A robot's fixed elbow shows one part between upper arm and forearm. It also joins the two brackets inside.

- The brackets' faces are parallel, 39 mm apart.
- On the elbow's axis each bracket has an 8.4 mm hole for an M8 screw. The screws reach 12 mm past the forearm's bracket and 10 mm past the upper arm's.
- A 5 mm dowel, 13 mm off the axis, passes from one bracket to the other and fixes the elbow's angle.
- The arm shells have round openings of 39 and 38.6 mm for this part.
- A passenger's 150 N on the forearm turns the joint with 36 N·m, and tilts it with 6 N·m at the upper bracket.
- Touched by hands; 1,200 a year.

If friction gives no help, the dowel takes all the turning: 36 N·m over 13 mm is about 2,800 N. The part must hold that dowel firmly, so its hole is reamed 0.02 mm under size for a press fit.

I make the sleeve 38 mm across, which nearly fills the shells' openings. That leaves 3.5 mm of metal outside the dowel and 6.5 mm between it and the thread. It also gives the tilt a wide seat: 6 N·m over the 19 mm radius is about 320 N, easy for an M8 screw.

An M8 thread runs right through. The two screws use 22 mm of the 39 mm length, so they never meet.

It is turned from 6061-T6 bar, tapped, parted off and faced to 39 mm, with 0.5 mm chamfers for fingers. The alloy is strong enough for the threads and polishes well, so it needs no separate trim.

The part in FreeCAD (millimetres):

```python
"""Elbow sleeve."""

import FreeCAD as App
import Part
from FreeCAD import Vector

ELBOW_D, ELBOW_X, PIN_R, PIN_D, PIN_PRESS = 38, (193, 232), 13, 5, 0.02

ELBOW_LENGTH = ELBOW_X[1] - ELBOW_X[0]

elbow = Part.makeCylinder(ELBOW_D / 2, ELBOW_LENGTH)
elbow = elbow.makeChamfer(0.5, [e for e in elbow.Edges if isinstance(e.Curve, Part.Circle)])
elbow = elbow.cut(Part.makeCylinder(8 / 2, ELBOW_LENGTH))
elbow = elbow.cut(Part.makeCylinder((PIN_D - PIN_PRESS) / 2, ELBOW_LENGTH, Vector(PIN_R, 0, 0)))

result = elbow
Part.show(result)
```
